Beside a robot track, an energy chain lies in a sheet-metal tray. At one section the cables come up from a duct in the concrete, and the chain's fixed end is bolted down. The part needed is the sheet between that section's tray and the floor.

Positions in mm: x from the section's start, y from the track's centre line.

- The tray above reaches from x 1 to 999 and from y −822 to −520.
- The bed's cross members end at y −520; the sheet must stay clear of them. Outward, the floor is free to y −900.
- Sheets of neighbouring sections, 999.03 further on, must not touch it.
- The duct opens from x 520 to 690 and from y −770 to −600. Cables are pulled through by hand.
- The chain's bracket has M8 screws at x 760, y −780 and −580.
- Dry, dusty hall; 150 a year.

This is a flat backing sheet, so I cut it by laser from 2 mm S235 and bend nothing. It measures 998 by 329 mm. That leaves about 1 mm to the next sheet and 1 mm to the cross members, and it runs 28 mm out past the tray's wall.

The duct's opening and the two 9 mm holes for the chain's bracket are cut in the same pass as the outline, so they keep their places to each other. The opening has 30 mm corner radii, and its edges are broken by 0.3 mm, because cables and hands pass through it.

The sheet is spot-welded under the tray and painted with it. The bracket's screws then clamp through both sheets instead of the tray's alone.

CAD program (FreeCAD, mm):

```python
"""Feed tray floor."""

import FreeCAD as App
import Part
from FreeCAD import Vector

MODULE = 1000
CLEAR = {3: 3.4, 4: 4.5, 5: 5.5, 6: 6.6, 8: 9, 10: 11, 12: 13.5, 16: 17.5, 20: 22, 24: 26}
EDGE_BREAK = 0.3


def rectangle(x0, x1, y0, y1, r, height):
    """A plate on z = 0 with its upright edges rounded by r."""
    box = Part.makeBox(x1 - x0, y1 - y0, height, Vector(x0, y0, 0))
    upright = [e for e in box.Edges if e.BoundBox.ZLength > height / 2]
    return box.makeFillet(r, upright)


CROSS_HALF = 520
SEAM = 1
TRAY_T = 2
TRAY_FLOOR = (-850, -CROSS_HALF - 1)
FEED_INLET = (520, 690, -770, -600, 30)
CHAIN_ANCHOR_X = 760
CHAIN_SCREW_Y = (-780, -580)


def feed_holes():
    inlet = rectangle(*FEED_INLET, TRAY_T)
    screws = [Part.makeCylinder(CLEAR[8] / 2, TRAY_T, Vector(CHAIN_ANCHOR_X, y, 0)) for y in CHAIN_SCREW_Y]
    return [inlet, *screws]


length = MODULE
openings = feed_holes()

plate = rectangle(SEAM, length - SEAM, *TRAY_FLOOR, 2, TRAY_T).cut(openings)
rims = [e for e in plate.Edges if e.BoundBox.ZLength < TRAY_T / 2]
result = plate.makeChamfer(EDGE_BREAK, rims)
Part.show(result)
```
